- Bearing for the pinned end of a scissor arm on a lift cart: 80 a year.
- Datum: the arm's outer face. The arm is a 20 mm steel plate, bored 48 mm.
- Pin: 39.92 mm, steel, fixed in two lugs. The outer lug's face is 5 mm from the datum.
- The arm turns 38 degrees for each lift and back, up to 20 times an hour.
- Load while it turns: up to 12 kN across the pin, when the whole load stands over the pivots.
- The same joint must keep the arm frame from drifting sideways against the lug.
- Greased through the pin. Dust and splashes.

Slow swinging under load with grease suits phosphor bronze. The pressure is 12 kN / (40 x 20) = 15 MPa. It is turned from cored bar, which saves drilling out the middle.

The body is 20 mm long, as thick as the arm, and 48.08 outside, so it presses into the bore. Pressing closes the hole, so I turn it 40.08; it ends near 40.00 and leaves the pin about 0.08 mm for grease.

A flange of 60 x 4.3 mm fills the gap to the lug except for 0.7 mm. It takes the side load, so that steel never rubs on steel, and stops the bush from being pressed too deep. A 1 mm chamfer leads the body into the arm; the bore's edges are broken for the pin.

The model, in CadQuery:

```python
"""End bush."""

import cadquery as cq

ARM_T = 20
PIN_D = 40
END_BUSH_OD = 48
END_BUSH_FLANGE = 60
BUSH_FLANGE_T = 4.3
PRESS = 0.08


def bush(bore, outside, length, flange):
    """The flange lies under z = 0. The bore is turned large, as it closes when the bush is pressed in."""
    sleeve = cq.Workplane("XY").circle((outside + PRESS) / 2).circle(bore / 2).extrude(length)
    inner, outer = cq.selectors.RadiusNthSelector(0), cq.selectors.RadiusNthSelector(-1)
    return (
        cq.Workplane("XY")
        .circle(flange / 2)
        .circle(bore / 2)
        .extrude(-BUSH_FLANGE_T)
        .union(sleeve)
        .faces("<Z").edges(inner).chamfer(1)
        .faces("<Z").edges(outer).chamfer(0.5)
        .faces(">Z").edges(outer).chamfer(1)
        .faces(">Z").edges(inner).chamfer(0.5)
    )


result = bush(PIN_D + PRESS, END_BUSH_OD, ARM_T, END_BUSH_FLANGE)
```
